- Shows a robot's state by glowing all round the wrist, and carries the button cap above it.
- Datum: the wrist housing's end face, z = 0.
- Housing: 104 mm outside, 74 mm opening; an O-ring of 2 mm cord lies in its face at 81 mm mean diameter; four M3 threads on 91 mm, first at 45°.
- Cap: seats at z = 15, about 103 mm outside. Its four M3 screws pass through this part into the housing.
- The lamps are on a 72 mm board under the cap and shine inward, toward the housing.
- Seals available for the cap's side: O-rings 100 x 1.5 and 3.5 x 1.5.
- Environment: IP67, disinfectant, knocks from hands and cartons. Water 1 m deep presses on the cap with about 85 N.
- Quantity: 1,000 a year.

The part must pass light, keep water out and hold a cap, so I mould it in diffusing polycarbonate. It spreads the lamps' light and takes knocks better than acrylic. The mould parts at the foot, and the walls lean 1 degree for release.

A floor 2.5 mm thick reaches in to the 74 mm opening and presses on the housing's O-ring. The outer wall, about 3 mm thick, is the glowing band. Four bosses grow into that wall and carry the cap's screws straight down, so the thin floor isn't bent by the cap.

Water could enter under the cap's edge or along the screws. A rebate round the rim holds the 100 mm O-ring, and a recess in each boss holds a small one. Both are 1.2 mm deep, which squeezes the 1.5 mm cord by 20 %.

The part in OpenSCAD (millimetres):

```openscad
// Light ring. Rim and bosses carry the cap; the rebate in the rim and the recess in each boss hold an O-ring.

$fn = 96;
eps = 0.01;

COVER_WALL = 2.5;
THIN_CORD = 1.5;  // O-ring cord
THIN_DEPTH = 1.2;  // depth of the rebate and the recesses that hold it
HAND_R = 52;
LIGHT_HEIGHT = 15;
CAP_PCD = 91;
LIGHT_WALL = 3.2;
LIGHT_SEAL = 100;  // bore of the O-ring
CAP_SCREW_SEAL = 3.5;  // bore of the O-ring
HAND_OPENING = 74;
M3_CLEARANCE = 3.4;
FILLET = 1;

lean = LIGHT_HEIGHT * tan(1);
r = M3_CLEARANCE / 2;
floor_z = LIGHT_HEIGHT - THIN_DEPTH;
recess = CAP_SCREW_SEAL / 2 + THIN_CORD + 0.1;

// Points of an arc from angle a to angle b
function arc(centre, radius, a, b, steps = 16) =
    [for (k = [0:steps]) let (t = a + (b - a) * k / steps)
        centre + radius * [cos(t), sin(t)]];

module cap_screws() {
    for (a = [45:90:315])
        rotate(a) translate([CAP_PCD / 2, 0, 0]) children();
}

module ring() {
    // The rim's inner wall leans outwards and meets the cover in a fillet
    slope = atan(lean / (LIGHT_HEIGHT - COVER_WALL));
    centre = [HAND_R - LIGHT_WALL - lean - FILLET * tan((90 - slope) / 2), COVER_WALL + FILLET];

    rotate_extrude($fn = 360)
        polygon(concat(
            [
                [HAND_OPENING / 2, 0],
                [HAND_R, 0],
                [HAND_R - lean, floor_z],
                [LIGHT_SEAL / 2, floor_z],
                [LIGHT_SEAL / 2 - 0.05, LIGHT_HEIGHT],
                [HAND_R - LIGHT_WALL, LIGHT_HEIGHT]
            ],
            arc(centre, FILLET, -slope, -90),
            [[HAND_OPENING / 2 + 0.1, COVER_WALL]]
        ));
}

difference() {
    union() {
        ring();
        cap_screws() cylinder(h = LIGHT_HEIGHT, r1 = 4.6, r2 = 4.6 - lean);
    }
    cap_screws() {
        translate([0, 0, -eps])
            cylinder(h = LIGHT_HEIGHT + 2 * eps, r1 = r, r2 = r + lean);
        translate([0, 0, floor_z])
            cylinder(h = THIN_DEPTH + eps, r1 = recess, r2 = recess + 0.05);
    }
}
```
